- The fixed pin on which the plastic grip of a winch crank turns.
- Datum: the outer face of the crank arm, which is 5 mm thick with an 8.2 mm hole. Behind it goes an M8 lock nut, 9.2 mm high.
- The grip's bore is 10.2 mm at the arm. Its inner ribs open out with the mould's draft, to about 12 mm over the last 10 mm.
- The ribs end 100 mm from the grip's foot. Beyond them is a recess 20 mm wide and 10 mm deep.
- The grip must turn freely but not rattle along the pin.
- The hand pushes with up to 250 N, 55 mm from the arm.
- It must be possible to hold it still while the nut is tightened. Outdoors; 50,000 a year.

A hand at 250 N, 55 mm out, bends the pin with 13.8 N m. On the 10 mm shank that is 140 MPa. If the nut slackened, the M8 thread would see about 440 MPa, so the steel is 23MnB4 at class 8.8 strength. Tightened, the shank's shoulder sits on the arm and takes the bending.

Cold heading suits a stepped pin at 50,000 a year. The last 10 mm is thickened to 11.4 mm, because the drafted ribs would have 2 mm of slack on a plain shank. A short cone leads up to it.

The head is 15 mm across and 4.5 mm high, with rounded edges, and sits inside the recess. It starts 100.6 mm from the shoulder, which gives the grip 0.6 mm of end play. A 1.6 mm slot takes a screwdriver. The M8 end is 17 mm long, for the arm, the nut and nearly 3 mm over.

CAD program (OpenSCAD, mm):

```openscad
// Grip spindle.

$fn = 96;

GRIP_L = 110;
GRIP_RECESS = 10;
SPINDLE_D = 10;
SPINDLE_NECK_D = 11.4;
SPINDLE_NECK_L = 10;
SPINDLE_THREAD = 8;
SPINDLE_STUB = 17;
SPINDLE_STUB_R = 0.6;
SPINDLE_HEAD_D = 15;
SPINDLE_HEAD_H = 4.5;
SPINDLE_HEAD_R = 1.5;
SPINDLE_SLOT = 1.6;
SPINDLE_CONE = 2;
SPINDLE_L = GRIP_L - GRIP_RECESS + 0.6;

r = SPINDLE_D / 2;
neck = SPINDLE_L - SPINDLE_NECK_L;
top = SPINDLE_L + SPINDLE_HEAD_H;

eps = 0.01;

// Quarter circle, counterclockwise from the angle start
function quarter(centre, radius, start) =
    let (n = $fn / 4)
    [for (i = [0 : n]) centre + radius * [cos(start + 90 * i / n), sin(start + 90 * i / n)]];

module spindle() {
    rotate_extrude()
        polygon(concat(
            [[0, -SPINDLE_STUB]],
            quarter([SPINDLE_THREAD / 2 - SPINDLE_STUB_R, -SPINDLE_STUB + SPINDLE_STUB_R], SPINDLE_STUB_R, -90),
            [[SPINDLE_THREAD / 2, 0], [r, 0],
             [r, neck - SPINDLE_CONE], [SPINDLE_NECK_D / 2, neck], [SPINDLE_NECK_D / 2, SPINDLE_L],
             [SPINDLE_HEAD_D / 2, SPINDLE_L]],
            quarter([SPINDLE_HEAD_D / 2 - SPINDLE_HEAD_R, top - SPINDLE_HEAD_R], SPINDLE_HEAD_R, 0),
            [[0, top]]
        ));
}

module slot() {
    translate([-SPINDLE_HEAD_D, -SPINDLE_SLOT / 2, top - SPINDLE_HEAD_H / 2])
        cube([2 * SPINDLE_HEAD_D, SPINDLE_SLOT, SPINDLE_HEAD_H / 2 + eps]);
}

difference() {
    spindle();
    slot();
}
```
